We use the same 400 W servo motor at two places in a robot arm, each driving a toothed belt. Design one mount for both, 600 a year.

The motor has a 60 mm square flange, a 50 mm spigot 3 mm long, and four 5.5 mm holes on a 70 mm circle, on the diagonals. Its pulley is 48 mm across the flanges and is fitted before the mount. The robot offers four M5 threads in a flat seat, at the corners of a rectangle 36 mm along the belt by 86 across it. The motor must shift 6 mm along the belt for fitting and tensioning. Across the belt, the tighter place has 120 mm of room.

The belt's working pull reaches about 170 N at peak torque. Both places are dry and covered.

A flat plate is enough, laser-cut from S235 and zinc plated. The motor's seat and threads are then machined in one set-up, so they agree with each other.

It measures 62 × 104 × 5 mm. The length carries the fixing screws past the 60 mm motor flange, where a key can reach them, and leaves 8 mm at each end in the tighter place. The four fixing holes are slots 5.5 mm wide with 6 mm of travel along the belt.

The 50 mm seat goes right through. It centres the spigot, and the 48 mm pulley passes it, so the pulley can be set on the shaft first. The four motor holes are tapped M5 through the plate. At 5 mm that is one diameter of thread, which is ample for 170 N.

The part in build123d (millimetres):

```python
"""Motor plate."""

import math
from typing import NamedTuple
from build123d import *

EDGE = 0.5
PITCH = {3: 0.5, 4: 0.7, 5: 0.8, 6: 1, 8: 1.25, 10: 1.5, 12: 1.75, 20: 2.5}
TAP_DRILL = {3: 2.5, 4: 3.3, 5: 4.2, 6: 5, 8: 6.8, 10: 8.5, 12: 10.2, 20: 17.5}
CLEARANCE = {3: 3.4, 4: 4.5, 5: 5.5, 6: 6.6, 8: 9, 10: 11, 12: 13.5, 20: 22}


def polar(radius, angle, centre=(0, 0)):
    return centre[0] + radius * math.cos(math.radians(angle)), centre[1] + radius * math.sin(math.radians(angle))


def circle(pcd, count, centre=(0, 0), start=0.5):
    """A bolt circle that starts half a pitch off its first axis."""
    return [polar(pcd / 2, (k + start) * 360 / count, centre) for k in range(count)]


def corners(a, b, centre=(0, 0)):
    return [(centre[0] + i * a / 2, centre[1] + j * b / 2) for i, j in ((1, 1), (-1, 1), (-1, -1), (1, -1))]


SMALL_SPIGOT = 50
SMALL_PCD = 70
MOTOR_PLATE, MOTOR_PLATE_T, SLOTS, SLOT_TRAVEL = (62, 104), 5, corners(36, 86), 6
WAYS = {"+X": (1, 0, 0), "-X": (-1, 0, 0), "+Y": (0, 1, 0), "-Y": (0, -1, 0), "+Z": (0, 0, 1), "-Z": (0, 0, -1)}


def point(way, level, at=(0, 0)):
    """level is the coordinate along way's axis; at gives the other two in the order x, y, z."""
    xyz = list(at)
    xyz.insert("XYZ".index(way[1]), level)
    return Vector(*xyz)


def spot(way, level, at=(0, 0)):
    """A place on a face, with z out of the face."""
    return Plane(point(way, level, at), (0, 1, 0) if way[1] == "X" else (1, 0, 0), WAYS[way]).location


def spots(way, level, pattern):
    return [spot(way, level, at) for at in pattern]


def broken(profile, edge=EDGE):
    """A closed profile of (diameter, z), anticlockwise, with its outside corners chamfered. A third number is that corner's own chamfer."""
    out = []
    for k, (d, z, *own) in enumerate(profile):
        here = Vector(d / 2, z)
        before, after = (Vector(p[0] / 2, p[1]) - here for p in (profile[k - 1], profile[(k + 1) % len(profile)]))
        size = own[0] if own else edge
        if d and size and after.normalized().cross(before.normalized()).Z > 0.9:
            out += [(2 * p.X, p.Y) for p in (here + before.normalized() * size, here + after.normalized() * size)]
        else:
            out.append((d, z))
    return out


def outline(points, plane=Plane.XY, radius=0):
    with BuildSketch(plane) as sketch:
        Polygon(*points, align=None)
        if radius:
            fillet(sketch.vertices(), radius)
    return sketch.sketch


def section(profile, edge=EDGE):
    """The half section of a turned piece."""
    return outline([(d / 2, z) for d, z in broken(profile, edge)], Plane.XZ)


def oblong(size, plane, at=(0, 0), radius=0):
    return outline(corners(*size, at), plane, radius)


def stadium(radius, length, plane, at=(0, 0)):
    with BuildSketch(plane) as sketch:
        with Locations(at):
            SlotCenterToCenter(length, 2 * radius)
    return sketch.sketch


class Holes(NamedTuple):
    """A pattern of holes, drilled from the side way into the face at level."""

    way: str
    level: float
    at: list
    d: float
    depth: float
    kind: str = "drill"  # or "tap", "ream"
    through: bool = False
    sink: tuple = ()  # counterbore: diameter, depth
    fine: float = 0  # the pitch of a fine thread
    run: float = 0  # the tap drill runs on to this depth
    cone: float = 0  # diameter of a countersink
    frame: Location = Location()  # of a hole that stands at a slant

    @property
    def pitch(self):
        return self.fine or PITCH[self.d]

    @property
    def places(self):
        return [self.frame * place for place in spots(self.way, self.level, self.at)]


class Bore(NamedTuple):
    """A machined round seat, from the face at level down to floor."""

    way: str
    level: float
    floor: float
    d: float
    at: tuple = (0, 0)
    lead: float = EDGE
    island: float = 0  # diameter of a boss that stays in its middle


def tapped(way, level, at, m, depth, through=False):
    return Holes(way, level, at, m, depth, "tap", through)


def pilot_drill(holes):
    """Diameter and full-diameter depth of the drill that goes first."""
    if holes.kind == "tap":
        return holes.d - holes.fine if holes.fine else TAP_DRILL[holes.d], max(holes.run, holes.depth + 2.5 * holes.pitch)
    return (round(holes.d - 0.2, 1), holes.depth + 1) if holes.kind == "ream" else (holes.d, holes.depth)


def sink_holes(d, depth):
    Cylinder(d / 2, depth, align=(Align.CENTER, Align.CENTER, Align.MAX), mode=Mode.SUBTRACT)


def drill(*patterns):
    for holes in patterns:
        with Locations(*holes.places):
            sink_holes(holes.d, holes.depth)
            if holes.kind != "drill" and not holes.through:
                sink_holes(*pilot_drill(holes))
            if holes.sink:
                sink_holes(*holes.sink)
            if holes.cone:
                Cone(0, holes.cone / 2, holes.cone / 2, align=(Align.CENTER, Align.CENTER, Align.MAX), mode=Mode.SUBTRACT)


def bore(*seats):
    for seat in seats:
        depth, place = abs(seat.level - seat.floor), spot(seat.way, seat.level, seat.at)
        mouth = [(seat.d, -seat.lead), (seat.d + 2 * seat.lead, 0)] if seat.lead else [(seat.d, 0)]
        revolve(place * section([(seat.island, -depth), (seat.d, -depth), *mouth, (seat.island, 0)], 0), Axis(place), mode=Mode.SUBTRACT)


def flat(blank, thickness, holes=(), windows=()):
    """A flat piece: its outline, less round holes (diameter, places) and windows."""
    with BuildPart() as part:
        extrude(blank, thickness)
        for window in windows:
            extrude(window, thickness, mode=Mode.SUBTRACT)
        for d, places in holes:
            with Locations(*places):
                Hole(d / 2)
    return part.part


MOTOR_PLATE_SEAT = Bore("+Z", MOTOR_PLATE_T, 0, SMALL_SPIGOT, lead=0)
MOTOR_PLATE_HOLES = {"motor screws": tapped("+Z", MOTOR_PLATE_T, circle(SMALL_PCD, 4), 5, MOTOR_PLATE_T, True)}

with BuildPart() as part:
    add(flat(oblong(MOTOR_PLATE, Plane.XY, radius=5), MOTOR_PLATE_T, windows=[stadium(CLEARANCE[5] / 2, SLOT_TRAVEL, Plane.XY, at) for at in SLOTS]))
    bore(MOTOR_PLATE_SEAT)
    drill(*MOTOR_PLATE_HOLES.values())

result = part.part
```
